The job is a cross bar that tightens two chains by carrying an idler at each end. Two screws pull it forward.

From the bar's middle, along its axis:
- Screws of 16 mm pass square through it at ±76. Behind it, each has a collar 24 mm across and 15 long that pulls through a bronze ring, 25 outside and 4 thick.
- Side plates at ±102 to ±110 guide it in slots 16.5 mm wide, which run in the screws' direction.
- Idlers with 16 mm bores start at ±127.5, are 17 mm long at the bore, and are kept by a washer and an M6 screw. Their chains run at ±138.

At worst each idler is pulled back with 5.2 kN and up with 3 kN. A gearbox passes about 19 mm behind the bar's axis at the collars. The end of a shaft that stands out of it, 50 mm from the bar's middle, comes within about 15 mm of the axis. It works in mud. Quantity: 200 a year.

Each idler's load sits 62 mm outside its screw, so the bar bends. Backwards that makes 5.2 × 62 = 322 N m, and upwards 3 × 32 = 96 N m. Together they put about 195 MPa on the 26 mm round between the screws, and about 230 MPa on the thinner tongues in the slots. Quenched and tempered 42CrMo4 bears that with a wide margin for knocks.

The bar is turned in one piece with two 42 mm bosses, which make room for the 17 mm screw holes. Flats 30 mm apart give the screws square faces. At the back, seats of 25 mm, 17 deep, take the bronze ring and let the collar sink 13 mm. It then stands out only 2 mm, so the gearbox passes. The gearbox's shaft end clears the 26 mm round by 2 mm, so the round can't be made thicker there.

Tongues 16.1 mm thick and 24 long slide in the plates' slots and stop the bar from turning. The 15.94 mm journals end 0.2 mm beyond the idlers' bores, so the washers do not pinch them. After milling, the bar is zinc-plated and baked.

The model, in FreeCAD:

```python
"""Sliding bar. Z runs along it from its middle, also for the sizes named Y, and X points forward."""

import FreeCAD as App
import Part
from FreeCAD import Vector
from math import sqrt

RUN = -0.06
PITCH = 1
LEAD_IN = 0.5
PLATE_IN = 102
JOURNAL = 16
ROWS_W = 21
CHAIN_IN = 127.5
RECESS = 4
JOURNAL_END = CHAIN_IN + ROWS_W - RECESS + 0.2
END_TAP = 12
TAP_D = 6
EDGE = 0.5
SCREW_Y = 76
BOSS_FLATS = 30
TENSION_D = 16
SLIDING_D = 26
BOSS_D = 42
BOSS_BLEND = 2


def boss_rows(y):
    """The profile of the boss at y with its bevels and blends."""
    bar, neck, boss = SLIDING_D / 2, SLIDING_D / 2 + BOSS_BLEND, BOSS_D / 2
    low, high = y - 18 - BOSS_BLEND, y + 18 + BOSS_BLEND
    mid = BOSS_BLEND * sqrt(0.5)
    lower = Part.Arc(Vector(bar, 0, low), Vector(neck - mid, 0, low + mid), Vector(neck, 0, y - 18))
    upper = Part.Arc(Vector(neck, 0, y + 18), Vector(neck - mid, 0, high - mid), Vector(bar, 0, high))
    bevels = Part.makePolygon([Vector(neck, 0, y - 18), Vector(boss, 0, y - 12), Vector(boss, 0, y + 12), Vector(neck, 0, y + 18)])
    return [lower.toShape(), *bevels.Edges, upper.toShape()]


TONGUE, TONGUE_Y = (24, 16.1), (PLATE_IN - 0.3, CHAIN_IN - 0.2)  # the bar's ends in the slots
PULL_SEAT = (25, 17)


def half_section():
    """The half section of the bar between its tongues, in the XZ plane."""
    r, end = SLIDING_D / 2, TONGUE_Y[0]
    reach = SCREW_Y + 18 + BOSS_BLEND
    inner = SCREW_Y - 18 - BOSS_BLEND
    middle = Part.LineSegment(Vector(r, 0, -inner), Vector(r, 0, inner)).toShape()
    back = Part.makePolygon([Vector(r, 0, reach), Vector(r, 0, end), Vector(0, 0, end),
                             Vector(0, 0, -end), Vector(r, 0, -end), Vector(r, 0, -reach)])
    return Part.Face(Part.Wire([*boss_rows(-SCREW_Y), middle, *boss_rows(SCREW_Y), *back.Edges]))


def lead_in(x, z, d, size=LEAD_IN):
    """The chamfer at the mouth of a bore that runs along X."""
    return Part.makeCone(d / 2 + size + 0.2, d / 2 - 0.2, size + 0.4, Vector(x - 0.2, 0, z), Vector(1, 0, 0))


def cross_hole(d, z):
    """A hole along X through a turned piece."""
    return Part.makeCylinder(d / 2, 100, Vector(-50, 0, z), Vector(1, 0, 0))


def flats(apart, start, end):
    """What is milled off for two flats square to X."""
    return [Part.makeBox(20, 60, end - start, Vector(x, -30, start)) for x in (apart / 2, -apart / 2 - 20)]


def tongue():
    """The flat end of the bar with its round sides, at +Z."""
    length, width = TONGUE
    r, z = width / 2, TONGUE_Y[0]
    c = length / 2 - r
    profile = Part.Wire([
        Part.LineSegment(Vector(-c, -r, z), Vector(c, -r, z)).toShape(),
        Part.Arc(Vector(c, -r, z), Vector(c + r, 0, z), Vector(c, r, z)).toShape(),
        Part.LineSegment(Vector(c, r, z), Vector(-c, r, z)).toShape(),
        Part.Arc(Vector(-c, r, z), Vector(-c - r, 0, z), Vector(-c, -r, z)).toShape(),
    ])
    return Part.Face(profile).extrude(Vector(0, 0, TONGUE_Y[1] - z))


def journal():
    """The journal at +Z with the tapped hole in its end."""
    shape = Part.makeCylinder((JOURNAL + RUN) / 2, JOURNAL_END - TONGUE_Y[1], Vector(0, 0, TONGUE_Y[1]))
    shape = shape.makeChamfer(EDGE, [e for e in shape.Edges if e.CenterOfMass.z > JOURNAL_END - 0.01])
    thread_end = JOURNAL_END - END_TAP
    core = Part.makeCylinder((TAP_D - PITCH) / 2, END_TAP + 2 * PITCH, Vector(0, 0, thread_end - 2 * PITCH))
    thread = Part.makeCylinder(TAP_D / 2, END_TAP, Vector(0, 0, thread_end))
    return shape.cut(core).cut(thread)


bar = half_section().revolve(Vector(0, 0, 0), Vector(0, 0, 1), 360)
bar = bar.cut(flats(BOSS_FLATS, -PLATE_IN, PLATE_IN))
for z in (-SCREW_Y, SCREW_Y):
    bar = bar.cut(cross_hole(TENSION_D + 1, z))
    bar = bar.cut(Part.makeCylinder(PULL_SEAT[0] / 2, PULL_SEAT[1], Vector(-BOSS_FLATS / 2, 0, z), Vector(1, 0, 0)))
    bar = bar.cut(lead_in(-BOSS_FLATS / 2, z, PULL_SEAT[0]))

ends = [tongue(), journal()]
ends += [end.mirror(Vector(0, 0, 0), Vector(0, 0, 1)) for end in ends]

result = bar.multiFuse(ends).removeSplitter()
Part.show(result)
```
